A towing model hangs from its carriage by two posts, both renewed with each year's model. Measured up from the post's foot, which is welded to a stainless plate, the top is at 1,363 mm. There a clamp takes a 40 mm square section with 10 mm cross pins, 30 and 90 mm below the top.

Braces hold the post on its aft face at heights of 497 and 1,187 mm. Cables of 12 and 4 mm in one post, and of 7, 5 and 4 mm in the other, enter near the foot from the side facing midships and leave at the top. An emergency stop brings 650 N fore and aft, acting 56 mm below the foot; lift reaches 2 kN. The lower part stands in fresh water for days.

The clamp fixes the outside at 40 mm square, and the cables ask for a hollow inside. Standard 316 tube with a 3 mm wall gives both, leaves a 34 mm passage below the pins and welds to the foot plate. It only needs sawing, drilling, milling and painting.

The worst bending is at the lower brace. From the load to the lower edge of the brace's seat is about 528 mm, so 650 × 528 / 4,760 mm³ = 72 MPa, well under the 205 MPa yield of 316.

A 24 mm hole in one wall, 21 mm above the foot, takes a grommet with a 20 mm bore for the cables. It lies close to the load, where bending is small. Two 11 mm holes cross the top for the pins. In a plain tube the pins would leave the thickest cable no clearance: beside a 10 mm pin the hollow is 34 / 2 − 5 = 12 mm wide, and the 12 mm cable would jam or chafe there. So the wall across from the cable hole has a slot 14 mm wide, from the top to 120 mm below it, with its edges broken by 0.5 mm. That gives the cable 15 mm. Even the full bending of the lower brace would bring only 650 × 528 / 3,600 mm³ = 95 MPa in the slotted section.

I break the top rim, inside and out, and both mouths of the pin holes by 0.5 mm, because cables and hands meet them. Left sharp, the inner mouths would chafe the cables right beside them.

The model, in CadQuery:

```python
"""Strut."""

import cadquery as cq

RAIL_TOP = 70
STRUT_W = 40
STRUT_WALL = 3
STRUT_R = 5
STRUT_TOP, STRUT_PINS, STRUT_PIN_D = 1500, (30, 90), 11
STRUT_SLOT_W, STRUT_SLOT_L = 14, 120  # open at the top, lets the thickest cable past the pins
EDGE_BREAK = 0.5  # on the top rim, the slot and both mouths of the pin holes, where hands and cables meet them
FOOT_T = 20
FOOT_GAP = 1
FOOT_Z = RAIL_TOP + FOOT_GAP
GAUGE_H = 36
STRUT_PLATE_T = 10
STRUT_FOOT_Z = FOOT_Z + FOOT_T + GAUGE_H + STRUT_PLATE_T
STRUT_PORT_Z = 21
STRUT_PORT_D = 24


def square_bar(width, radius, length):
    return cq.Workplane("XY").rect(width, width).extrude(length).edges("|Z").fillet(radius)


STRUT_L = STRUT_TOP - STRUT_FOOT_Z

tube = square_bar(STRUT_W, STRUT_R, STRUT_L).cut(square_bar(STRUT_W - 2 * STRUT_WALL, STRUT_R - STRUT_WALL, STRUT_L))
port = cq.Workplane("YZ").center(0, STRUT_PORT_Z).circle(STRUT_PORT_D / 2).extrude(STRUT_W)
pins = cq.Workplane("XZ").pushPoints([(0, STRUT_L - z) for z in STRUT_PINS]).circle(STRUT_PIN_D / 2).extrude(STRUT_W, both=True)
slot = cq.Workplane("YZ").center(0, STRUT_L).slot2D(2 * STRUT_SLOT_L, STRUT_SLOT_W, 90).extrude(-STRUT_W)  # only through the wall across from the cable hole
strut = tube.cut(port).cut(pins).cut(slot)

slot_edges = strut.edges("|Z").filter(lambda e: e.Length() < STRUT_SLOT_L)  # the chamfer runs on round the slot's end
strut = strut.faces(">Z").edges().add(slot_edges).chamfer(EDGE_BREAK)
strut = strut.edges("%CIRCLE").filter(lambda e: abs(e.radius() - STRUT_PIN_D / 2) < 0.01).chamfer(EDGE_BREAK)

result = strut
```
